Each side of the toy shows a row of coloured gears through a clear shell. This one passes the drive from the crank gear to the cam gear, and sits on the post that also carries the leg.

- Post: 8.0 mm at its root, tapering 0.6° a side.
- Thrust face at the root: 13.88 mm from the toy's mid-plane, 11.4 mm across.
- The leg's rocker sweeps past at 18.6 mm.
- Both mating gears have 24 teeth, module 0.8, 20°, no shift, from 14 to 18 mm. Each axis is 16.8 mm from the post.
- A fixed guard rib curves round the gear at 8.7 mm radius.

A jammed cam can put 10 N on the teeth. Grease is applied once. Make 200,000 a year, two per toy, in a bright colour.

With 24-tooth mates at 16.8 mm, the gear must have 18 teeth of module 0.8. Its tips reach 8.0 mm radius and clear the guard by 0.7 mm.

The unusual point is the large post. The bore is 8.24 mm, which leaves only 2.1 mm of material below the tooth roots. There is no room for a thin web between a hub and a rim, so the body stays solid.

The full width is 4 mm, from 14 to 18. On the outer face only a collar of 5 mm radius stands at full height; the teeth stop 0.4 mm lower. If the gear drifts outward, the collar meets the rocker, and the teeth do not. The same step gives the moulding gate a sunk place, so its stub rubs on nothing.

I choose yellow acetal, which runs on the plain plastic post without a bush. At 10 N over 3.6 mm of face the tooth stress is near 12 MPa.

The model, in CadQuery:

```python
"""Hip idler."""

import math
import cadquery as cq

PLAY = 0.24
LEAD = 0.3  # lead-in chamfer
SLOW = 0.8
GATE_ROOM = 0.4  # a pin gate breaks off so far below a thrust face, and rubs on nothing
SMALL = 18
SHOW_Z = (14, 18)
HIP_POST = 8


def along(start, distance, angle):
    return start[0] + distance * math.cos(math.radians(angle)), start[1] + distance * math.sin(math.radians(angle))


def teeth(module, count, z0, z1):
    """A spur gear of 20 degrees with a tooth on +X, thinned by a tenth of the module for backlash."""
    pitch, angle = module * count / 2, math.radians(20)
    base, root, tip = pitch * math.cos(angle), pitch - 1.25 * module, pitch + module
    involute = lambda a: math.tan(a) - a
    half = lambda r: math.degrees(module * (math.pi / 2 - 0.1) / (2 * pitch) + involute(angle) - involute(math.acos(min(base / r, 1))))
    spot = lambda k, r, side: along((0, 0), r, k * 360 / count + side * half(r))
    middle = (base + tip) / 2

    outline = cq.Workplane("XY", origin=(0, 0, z0)).moveTo(*spot(0, root, -1))
    for k in range(count):
        if k:
            outline = outline.lineTo(*spot(k, root, -1))
        outline = (
            outline.lineTo(*spot(k, base, -1))
            .threePointArc(spot(k, middle, -1), spot(k, tip, -1))
            .lineTo(*spot(k, tip, 1))
            .threePointArc(spot(k, middle, 1), spot(k, base, 1))
            .lineTo(*spot(k, root, 1))
        )
    return outline.close().extrude(z1 - z0)


count = SMALL
post_d = HIP_POST

low, high = SHOW_Z
hub = (post_d + 2.4) / 2

# no room for a web: only a thrust collar stands at the full height
collar_room = (
    cq.Workplane("XY", origin=(0, 0, high - GATE_ROOM))
    .circle(SLOW * count)
    .circle(hub - 0.2)
    .extrude(GATE_ROOM)
)

# the post's hole, with a lead-in at its mouth
bore_r = (post_d + PLAY) / 2
bore = (
    cq.Workplane("XZ")
    .polyline([(0, low), (bore_r + LEAD, low), (bore_r, low + LEAD), (bore_r, high), (0, high)])
    .close()
    .revolve(360, (0, 0, 0), (0, 1, 0))
)

result = teeth(SLOW, count, low, high).cut(collar_room).cut(bore)
```
